The worm of a 64:1 gearbox plugs onto the motor's shaft and drives a bronze wheel. Datum: middle of the thread, positive toward the motor.

- Mesh: centres 62.2 mm, normal module 1.6, 20° pressure angle, one right-hand start, lead 5.04 mm, pitch diameter 21.7 mm.
- Bearings: 20 mm bore from -63 to -49, held by a DIN 471 circlip; 35 mm bore from 61 to 88, held by an SW 35 snap ring and a pressed collar from 50 to 61.
- Seal lip on 40 mm diameter, between 90 and 95.
- Motor shaft 19 x 40 mm with a 6 mm key; mounting face at 102.
- Tail must end before -69. For assembly, the tail behind the thread must pass the 107 mm wheel with the axis raised 5 mm.
- 1,400 rpm both ways; thrust 2.4 kN running, 4.3 kN peak; bending up to 79 Nm at the thread.
- Runs in oil; 20,000 a year.

Sliding on bronze calls for hard, smooth flanks on a tough core. 31CrMoV9 is turned and threaded soft, then nitrided. That distorts it little, so the thread only needs polishing; the bearing journals and socket are ground.

The thread is 36 mm long, with 5 mm ramps at its ends. Its root is 17.7 mm in diameter, where 79 Nm gives 145 MPa. The necks beside it are 17.6 mm, which gives the threading tool its run-out. The rear shoulder is 26 mm across, so with the worm raised it passes the throated wheel with about 1 mm to spare.

Toward the motor the shaft grows to 35 mm for the bearing, a 44 mm shoulder against thrust, and a 40 mm seal track. The 19 mm socket fits inside, 42 mm deep from the mounting face, so the 40 mm motor shaft never bottoms. A wider mouth, notched for the key, leads the shaft in. Behind the keyway a 27 mm chamber gives the slotting tool room for chips.

CAD program (CadQuery, mm):

```python
"""Worm shaft."""

from math import cos, pi, radians, tan
import cadquery as cq

CHAMFER = 0.5
CENTRES = 62.2
MODULE = 1.6
TEETH = 64
PRESSURE_ANGLE = 20
HELIX = 4.22
THREAD_END = 18
LEAD = pi * MODULE / cos(radians(HELIX))
WHEEL_R = TEETH * LEAD / (2 * pi)
WORM_R = CENTRES - WHEEL_R
WORM_TIP, WORM_ROOT = WORM_R + MODULE, WORM_R - 1.25 * MODULE
ROOT_WIDTH = LEAD / 2 - 2.5 * MODULE * tan(radians(PRESSURE_ANGLE))
BEARING, FRONT_BEARING, REAR_BEARING = (40, 68, 15, 49), (35, 72, 27, 45.4), (20, 47, 14, 28.6)
JOURNAL_R = BEARING[0] / 2
FRONT_JOURNAL_R = FRONT_BEARING[0] / 2
REAR_JOURNAL_R = REAR_BEARING[0] / 2
RING = (33.6, 38.2, 1.5)
SHAFT_CLIP = (19, 24.2, 1.2)
RING_GROOVE = 1.6
SHAFT_CLIP_GROOVE = 1.3
BEARING_FIT = 0.005
KEY_WIDTH, KEY_DEPTH, MOTOR_KEY_WIDTH, MOTOR_KEY_DEPTH = 8, 3.3, 6, 2.8  # DIN 6885
REAR_SHOULDER = -49
FRONT_FLOOR = 61
REAR_FACE, FRONT_SHOULDER = REAR_SHOULDER - REAR_BEARING[2], FRONT_FLOOR + FRONT_BEARING[2]
SOCKET_R, SOCKET_DEPTH, CHIP_ROOM, CHIP_ROOM_R = 19.04 / 2, 42, 4.15, 13.5  # 19 E7 for the IEC 80 shaft, 19 x 40
MOUTH_R, MOUTH_DEPTH, MOUTH_CORNER = 12, 4, 1.25
TAIL, TAIL_SHOULDER_R, TAIL_SHOULDER_END, NECK_R, NECK_END = -66.5, 13, -46, 8.8, 22
CONE_R, CONE_START, CONE_END, ABUTMENT_R, ABUTMENT_END = 10.5, 39, 46, 22, 90
RAMP, CENTRE_R, UNDERCUT = 5, 2, 0.25
MOTOR_FACE = 102


def lean(depth, angle):
    """How far a sloping flank leans over its depth."""
    return depth * tan(radians(angle))


def turned(corners):
    """Revolves corners (r, z) about the Z axis."""
    section = cq.Plane(origin=(0, 0, 0), xDir=(-1, 0, 0), normal=(0, 1, 0))
    return cq.Workplane(section).polyline(corners).close().revolve(360, (0, 0, 0), (0, 1, 0))


def band(r0, r1, z0, z1):
    """A ring of rectangular section; with r0 = 0, a disc or a bore."""
    return turned([(r0, z0), (r1, z0), (r1, z1), (r0, z1)])


def keyway(width, reach, z0, z1):
    return cq.Workplane("XY", origin=(0, 0, z0)).box(reach, width, z1 - z0, centered=(False, True, False))


WORM_WAIST = [(TAIL_SHOULDER_R, TAIL_SHOULDER_END), (NECK_R, -NECK_END), (NECK_R, -THREAD_END), (WORM_TIP, RAMP - THREAD_END),
              (WORM_TIP, THREAD_END - RAMP), (NECK_R, THREAD_END), (NECK_R, NECK_END), (CONE_R, CONE_START)]

rear, journal = REAR_JOURNAL_R + BEARING_FIT, FRONT_JOURNAL_R + BEARING_FIT
floor, step = MOTOR_FACE - SOCKET_DEPTH, MOTOR_FACE - MOUTH_DEPTH

# The thread is finish-turned, nitrided and polished to Ra 0.4, not carburised and ground
mouth = ROOT_WIDTH / 2 + lean(WORM_TIP + 0.3 - WORM_ROOT, PRESSURE_ANGLE)
path = cq.Workplane(obj=cq.Wire.makeHelix(LEAD, LEAD, WORM_R))
groove = (
    cq.Workplane("XZ")
    .polyline([(WORM_ROOT, -ROOT_WIDTH / 2), (WORM_TIP + 0.3, -mouth), (WORM_TIP + 0.3, mouth), (WORM_ROOT, ROOT_WIDTH / 2)])
    .close()
    .sweep(path, isFrenet=True)
)

worm = turned([(0, TAIL), (rear - CHAMFER, TAIL), (rear, TAIL + CHAMFER), (rear, REAR_SHOULDER), (TAIL_SHOULDER_R, REAR_SHOULDER),
               *WORM_WAIST, (journal, CONE_END), (journal, FRONT_SHOULDER), (ABUTMENT_R, FRONT_SHOULDER), (ABUTMENT_R, ABUTMENT_END),
               (JOURNAL_R, ABUTMENT_END), (JOURNAL_R, MOTOR_FACE - 1), (JOURNAL_R - 0.5, MOTOR_FACE), (0, MOTOR_FACE)])
for turn in range(-4, 4):
    worm = worm.cut(groove.translate((0, 0, turn * LEAD)))
worm = worm.cut(band(RING[0] / 2, ABUTMENT_R, FRONT_FLOOR - RING_GROOVE, FRONT_FLOOR))
for r, z in ((SHAFT_CLIP[0] / 2, REAR_FACE), (rear - UNDERCUT, REAR_SHOULDER), (journal - UNDERCUT, FRONT_SHOULDER)):
    worm = worm.cut(band(r, ABUTMENT_R, z - SHAFT_CLIP_GROOVE, z))  # circlip groove and grinding reliefs

# The mouth, notched to lead in the motor's key
notch = keyway(KEY_WIDTH, MOUTH_R + KEY_DEPTH, step, MOTOR_FACE).edges("|Z").fillet(MOUTH_CORNER)
worm = worm.cut(band(0, MOUTH_R, step, MOTOR_FACE).union(notch))

# Behind it the socket for an IEC 80 motor shaft, with chip room behind its keyway
socket = turned([(0, floor - CHIP_ROOM), (CHIP_ROOM_R, floor - CHIP_ROOM), (CHIP_ROOM_R, floor), (SOCKET_R, floor),
                 (SOCKET_R, step - CHAMFER), (SOCKET_R + CHAMFER, step), (0, step)])
worm = worm.cut(socket)
worm = worm.cut(keyway(MOTOR_KEY_WIDTH, SOCKET_R + MOTOR_KEY_DEPTH, floor, step))
worm = worm.cut(turned([(0, TAIL), (CENTRE_R, TAIL), (0, TAIL + lean(CENTRE_R, 60))]))  # centre hole

result = worm
```
